The column of a small manipulator stands on this foot. Datum: the middle of its underside, which lies on a flat disc; z up.
- Disc: M5 threads at (±14.5, ±21); a round 4 mm pin 6 high at (15, -49), a flatted one 4 high at (-15, 49).
- Two guide rods, 20 mm, at (0, ±38), lower ends at z 16, tapped M8. They must stand parallel to the lift screw between them.
- The screw's lower bearing, 10 x 26 x 8, sits on the axis from z 18, and must come out again for service.
- A buffer ring, 26.4 outside and 12 high, tops out at z 39.
- A switch bracket on spacers meets the face x = 21 with M3 screws at y -11, z 8 and 22. A cable post meets the face y = 56 with M4 screws at x 15, z 8 and 22.
- Loads: 100 N sideways along x, 648 mm up; a stall of the turning drive bends one rod at its foot with up to 130 N m.
- 100 a year.

The neighbours' faces give a block 42 x 112. I make it 30 high, milled from sawn 6061. Both rod sockets and the bearing seat are bored in one set-up, since their parallelism decides whether the lift runs freely.

Each rod stands 14 deep in its socket, and an M8 screw from below pulls it onto a 7.5 mm floor. The push bends each rod with 50 N x 0.618 m = 31 N m, but the stall reaches 130. Levered over the rod's 10 mm radius, that pulls 13 kN on the screw, still within an M8.

The four M5 screws to the disc are sunk 8 deep. Tipping over the long edge loads the far pair with 65 / (2 x 0.0355), about 0.9 kN each.

The bearing's bore is 12 deep, and its last 3 mm grip the buffer ring. A 22 mm hole runs on through the floor, so the bearing can be knocked out from below. Blind reamed holes take the two pins.

The model, in CadQuery:

```python
"""Foot block."""

import cadquery as cq

SIDES = (-1, 1)
PITCH = {3: 0.5, 4: 0.7, 5: 0.8, 6: 1, 8: 1.25}
TAP_DRILL = {3: 2.5, 4: 3.3, 5: 4.2, 6: 5, 8: 6.8}
CLEARANCE = {3: 3.4, 4: 4.5, 5: 5.5, 6: 6.6, 8: 9}
COUNTERBORE = {3: 6.5, 4: 8, 5: 9.5, 6: 11, 8: 14}
LEAD_IN = 0.5
SEAT_PLAY = 0.02
BEARING_PRESS = 0.01
DOWEL_D, DOWEL_L = 4, 12
DIAMOND_H = 4
DIAMOND_ROOM = 0.5
TAIL_BEARING = (10, 26, 8)
BLOCK_W = 42
BLOCK_L = 112
BLOCK_H = 30
ROD_D, ROD_Y, ROD_SOCKET, ROD_SINK = 20, 38, 14, 8.5
FOOT_SCREWS = [(x * 14.5, y * 21) for x in SIDES for y in SIDES]
FOOT_DOWELS = [(15, -49), (-15, 49)]
FOOT_SEAT = 12
SCREW_WAY = 18
SWITCH_BRACKET_SCREWS = [(-11, 8), (-11, 22)]
CHAIN_POST_SCREW_X = 15
CHAIN_POST_SCREW_ZS = (8, 22)

TOP = cq.Workplane("XY", origin=(0, 0, BLOCK_H))
# Seen from below, with x kept and y reversed
BOTTOM = cq.Workplane(cq.Plane(origin=(0, 0, 0), xDir=(1, 0, 0), normal=(0, 0, -1)))
RIGHT = cq.Workplane("YZ", origin=(BLOCK_W / 2, 0, 0))
BACK = cq.Workplane("ZX", origin=(0, BLOCK_L / 2, 0))


def drill(body, face, points):
    return body.copyWorkplane(face).pushPoints(points)


def seat(body, face, points, d, depth, lead_in=LEAD_IN):
    return drill(body, face, points).cskHole(d, d + 2 * lead_in, 90, depth)


def tapped_blind(body, face, points, m, depth):
    return drill(body, face, points).cboreHole(TAP_DRILL[m], m, depth, depth + 3 * PITCH[m])


def dowel_holes(body, face, pair):
    """Reamed blind, to go over a dowel and a diamond pin's head; the drill runs on a little."""
    for point, depth, run_on in zip(pair, (DOWEL_L / 2 + 1, DIAMOND_H), (1, DIAMOND_ROOM)):
        body = seat(body, face, [point], DOWEL_D, depth, 0.3)
        body = drill(body, face, [point]).hole(DOWEL_D - 0.2, depth + run_on)
    return body


def counterbored(body, face, points, m, sink):
    return drill(body, face, points).cboreHole(CLEARANCE[m], COUNTERBORE[m], sink)


RODS_AT = [(0, side * ROD_Y) for side in SIDES]


def make_foot_block():
    """The tail bearing is driven out through the hole under its seat."""
    block = (
        cq.Workplane("XY")
        .box(BLOCK_W, BLOCK_L, BLOCK_H, centered=(True, True, False))
        .edges("|Z")
        .chamfer(1)
    )
    block = seat(block, TOP, RODS_AT, ROD_D + SEAT_PLAY, ROD_SOCKET)
    block = counterbored(block, BOTTOM, RODS_AT, 8, ROD_SINK)
    block = seat(block, TOP, [(0, 0)], TAIL_BEARING[1] - BEARING_PRESS, FOOT_SEAT)
    block = drill(block, TOP, [(0, 0)]).hole(SCREW_WAY + 4)
    block = counterbored(block, TOP, FOOT_SCREWS, 5, 8)
    block = dowel_holes(block, BOTTOM, [(x, -y) for x, y in FOOT_DOWELS])
    block = tapped_blind(block, RIGHT, SWITCH_BRACKET_SCREWS, 3, 6.5)
    block = tapped_blind(block, BACK, [(z, CHAIN_POST_SCREW_X) for z in CHAIN_POST_SCREW_ZS], 4, 11)
    return block


result = make_foot_block()
```
